Under a spraying drone, a spinning cone throws liquid off its rim at up to 14,000 rpm, and this part holds the cone up on its spindle. Measured from the cone's flat underside, 15 mm across with a 6 mm bore, the spindle's M5 × 0.8 end projects 8 mm, of which the first 1.5 mm has no thread. The cone comes off for cleaning in the field. Nothing may hang lower than 35 mm under that face, to stay clear of stubble. It is wet with crop chemicals in use, and 120 are needed a year.

At this speed the part must run true, so it is turned, with its M5 thread cut on the same axis. The seat is 14 mm across, to bear on nearly all of the cone's foot. The thread is 9.5 mm deep and the spindle only 8 mm long, so the nut seats on the cone before the spindle bottoms. About 6 mm of thread engages.

A plain 3 mm bar tightens it, so the crew needs no spanner in the field. The bar's hole goes right across, 14.5 mm down. It lies below the drilled end of the thread with 1.4 mm between them, and being a through hole it keeps the balance. It is 3.2 mm wide, because a 3 mm hole is no wider than the bar, and anodising narrows it, so the bar might not go in. The drilled end must be cut flat, as drawn, because the point of a common 118° drill would go 1.3 mm deeper and leave almost nothing.

Below the first 6 mm the body tapers to a rounded end, which takes mass off the far end of an overhung rotor. At 20 mm long it stays well inside the 35 mm. It is 6061, anodised.

The part in OpenSCAD (millimetres):

```openscad
// Tip nut.

$fn = 96;

SPINDLE_THREAD = 5;
TIP_D = 14;
TIP_L = 20;
TOMMY_D = 3.2;  // for a 3 mm bar, after anodising
TOMMY_Z = -14.5;
TIP_THREAD = 9.5;
TIP_DRILL_L = 11.5;

ARC_STEPS = 24;
eps = 0.1;

// Points of the arc of radius r that leads from a to b and bulges to the left, without a itself.
function radius_arc(a, b, r) =
    let (
        d = [b[0] - a[0], b[1] - a[1]],
        half = norm(d) / 2,
        left = [-d[1], d[0]] / norm(d),
        c = [a[0] + b[0], a[1] + b[1]] / 2 - left * sqrt(r * r - half * half),
        start = atan2(a[1] - c[1], a[0] - c[0]),
        sweep = 2 * asin(half / r)
    )
    [for (i = [1 : ARC_STEPS])
        i == ARC_STEPS
            ? [b[0], b[1]]
            : c + r * [cos(start - sweep * i / ARC_STEPS), sin(start - sweep * i / ARC_STEPS)]];

// The face that a turned piece is revolved from: [radius, z], or [radius, z, arc radius] where an arc leads there.
module half_section(points) {
    polygon([for (i = [0 : len(points) - 1])
        each len(points[i]) > 2
            ? radius_arc(points[i - 1], points[i], points[i][2])
            : [points[i]]]);
}

TIP = [
    [SPINDLE_THREAD / 2, 0], [TIP_D / 2, 0], [TIP_D / 2, -6], [3.5, 2 - TIP_L, 23], [0, -TIP_L, 4.2],
    [0, -TIP_DRILL_L], [2.1, -TIP_DRILL_L], [2.1, -TIP_THREAD], [SPINDLE_THREAD / 2, -TIP_THREAD]
];

difference() {
    rotate_extrude() half_section(TIP);
    translate([0, 0, TOMMY_Z])  // a bar through this hole tightens it
        rotate([0, 90, 0])
            cylinder(d = TOMMY_D, h = TIP_D + 2 * eps, center = true);
}
```
